Close the front end of a tracked robot's hull, 20 a year.
- The hull is a folded channel of 3.04 mm aluminium, open at the front. Datum: its floor's upper face, on the centreline, at the front end.
- Between the side walls: 269.9 mm. At the top, flanges turn inward to 102 mm from the centreline; their upper face is at 132 mm. All inside bends have a 3 mm radius.
- A battery 140 mm wide and 94 mm high slides in from the front, its underside at 15.9 mm.
- An electronics tray stands on two M4 studs at deck height, 25.2 mm back and 75 mm each side.
- A scanner plate needs two M3 threads at deck height, 21.2 mm back and 26 mm each side.
- The front cover needs four M4 threads, 90 mm each side, at heights of 35.5 and 95.5 mm.
- From 46 mm back, the deck must stay open for hands.
- Rain and road dirt outside; the joint to the hull must be tight and stiffen the channel when the robot drops off a kerb.

One bent plate can do both jobs: a wall that closes the channel and a ledge that carries tray and scanner. I cut it by laser from 3.04 mm 5052-H32, the hull's own thickness, which bends and welds well.

The wall rises from the floor. Wall and wings are 269.5 mm wide, which leaves 0.2 mm each side: a folded channel strays by a few tenths, and a narrow one won't let in a plate of the full 269.9 mm. The ledge runs 39.2 mm back at deck height, past the stud holes and short of the hand opening. Near the top the plate narrows to 203.6 mm, so that it passes between the flanges with 0.2 mm each side. Two small wings fill the corners below the flanges, and the bottom corners are clipped to clear the hull's bends. That leaves narrow gaps which a continuous weld can close, and at each end of the bend a relief 3.2 mm wide and 4 mm high, which must be filled with weld metal.

The battery window is 146 × 99.5 mm: 3 mm of play each side, 1.4 mm below and 4 mm above. Round holes take clinched nuts and studs, because the sheet is too thin for good threads.

The model, in FreeCAD:

```python
"""Hull front. X forward, Y left, Z up; the brief's datum lies at (197.2, 0, 50.04)."""

import FreeCAD as App
import Part
from FreeCAD import Vector

LEFT, RIGHT = 1, -1
SIDES = (LEFT, RIGHT)
CLINCH_HOLE = {3: 4.2, 4: 5.4, 5: 6.4, 6: 8.7}
SEAM = 0.4
BODY_HALF = 138
DECK_Z = 182  # upper face of the hull's flanges and of the ledge
HOOD_FRONT = 201
HULL_Z = 47  # the hull's underside
HATCH_Z0 = 56.5
HATCH_Z1 = 174.5
HATCH_Z = (HATCH_Z0 + HATCH_Z1) / 2
BAY_HALF, BAY_Z0, BAY_Z1 = 73, 64.5, 164  # the battery's window
BEZEL_FEET = [(side * 90, HATCH_Z + z) for z in (-30, 30) for side in SIDES]  # threads for the front cover
TAPE_GAP = 4.2
LAND_BACK = TAPE_GAP - SEAM  # the hull ends this far behind HOOD_FRONT
HULL_T = 3.04
HULL_FRONT = HOOD_FRONT - LAND_BACK
HULL_IN = BODY_HALF - HULL_T
FLOOR_Z = HULL_Z + HULL_T
FLANGE_Y = 102
FRONT_LEDGE_X = 158
WELD_GAP = 0.2
PLATE_HALF = HULL_IN - WELD_GAP  # play for a channel that is folded narrow
FRONT_PATH = [(HULL_FRONT, FLOOR_Z), (HULL_FRONT, DECK_Z), (FRONT_LEDGE_X, DECK_Z)]
FOOT_Y = 75
FRONT_FEET = [(172, side * FOOT_Y) for side in SIDES]
SCANNER_FEET = [(176, side * 26) for side in SIDES]


def block(x0, x1, y0, y1, z0, z1):
    return Part.makeBox(x1 - x0, y1 - y0, z1 - z0, Vector(x0, y0, z0))


def both(shape):
    """A feature of the left side and its twin on the right."""
    return [shape, shape.mirror(Vector(0, 0, 0), Vector(0, 1, 0))]


def rod(start, way, d, length):
    return Part.makeCylinder(d / 2, length, Vector(*start), way)


def prism(points, x0, x1):
    """A polygon of (y, z) points, from x0 to x1."""
    corners = [Vector(x0, y, z) for y, z in points]
    return Part.Face(Part.makePolygon(corners + corners[:1])).extrude(Vector(x1 - x0, 0, 0))


def window(x0, x1, half, z0, z1, radius):
    """A rounded rectangle across the body, from x0 to x1."""
    body = block(x0, x1, -half, half, z0, z1)
    return body.makeFillet(radius, [e for e in body.Edges if e.BoundBox.XLength > (x1 - x0) / 2])


def folded(path, t, r, y):
    """The section at y of a sheet with one square bend. One face follows the path, and the metal lies to its left."""
    start, corner, end = [Vector(x, y, z) for x, z in path]
    up = (corner - start).normalize()
    aft = (end - corner).normalize()
    centre = corner + (aft - up) * (r + t)
    diagonal = (up - aft).normalize()
    outer = [centre - aft * (r + t), centre + diagonal * (r + t), centre + up * (r + t)]
    inner = [centre + up * r, centre + diagonal * r, centre - aft * r]
    return Part.Face(Part.Wire([
        Part.makeLine(start, outer[0]),
        Part.Arc(*outer).toShape(),
        Part.makeLine(outer[2], end),
        Part.makeLine(end, end - up * t),
        Part.makeLine(end - up * t, inner[0]),
        Part.Arc(*inner).toShape(),
        Part.makeLine(inner[2], start + aft * t),
        Part.makeLine(start + aft * t, start),
    ]))


AFT = Vector(-1, 0, 0)
BELOW = Vector(0, 0, -1)

# A plate welded into an end of the hull
plate = folded(FRONT_PATH, HULL_T, HULL_T, -PLATE_HALF).extrude(Vector(0, 2 * PLATE_HALF, 0))

# Past the shoulder, it narrows to pass between the flanges
shoulder = DECK_Z - 2 * HULL_T - 1
plate = plate.cut(both(block(HULL_FRONT - 100, HULL_FRONT + 100, FLANGE_Y - WELD_GAP, HULL_IN, shoulder, shoulder + 100)))

# Two wings (where each begins, its height) close the corners under the flanges
wing = (FLANGE_Y + HULL_T, HULL_T + 1 - WELD_GAP)
tab = prism(
    [
        (wing[0], shoulder),
        (PLATE_HALF, shoulder),
        (HULL_IN - HULL_T, shoulder + wing[1]),
        (wing[0], shoulder + wing[1]),
    ],
    HULL_FRONT - HULL_T,
    HULL_FRONT,
)
plate = plate.fuse(both(tab)).removeSplitter()

# room for the hull's bends
bend = prism(
    [(HULL_IN - HULL_T, FLOOR_Z), (HULL_IN, FLOOR_Z), (HULL_IN, FLOOR_Z + HULL_T)],
    HULL_FRONT - 2 * HULL_T,
    HULL_FRONT + 2 * HULL_T,
)
plate = plate.cut(both(bend))

holes = [rod((x, y, DECK_Z), BELOW, 4, HULL_T) for x, y in FRONT_FEET]  # studs
holes += [rod((x, y, DECK_Z), BELOW, CLINCH_HOLE[3], HULL_T) for x, y in SCANNER_FEET]
holes += [rod((HULL_FRONT, y, z), AFT, CLINCH_HOLE[4], HULL_T) for y, z in BEZEL_FEET]
holes.append(window(HULL_FRONT - HULL_T, HULL_FRONT, BAY_HALF, BAY_Z0, BAY_Z1, 4))
plate = plate.cut(holes).removeSplitter()

result = plate
Part.show(result)
```
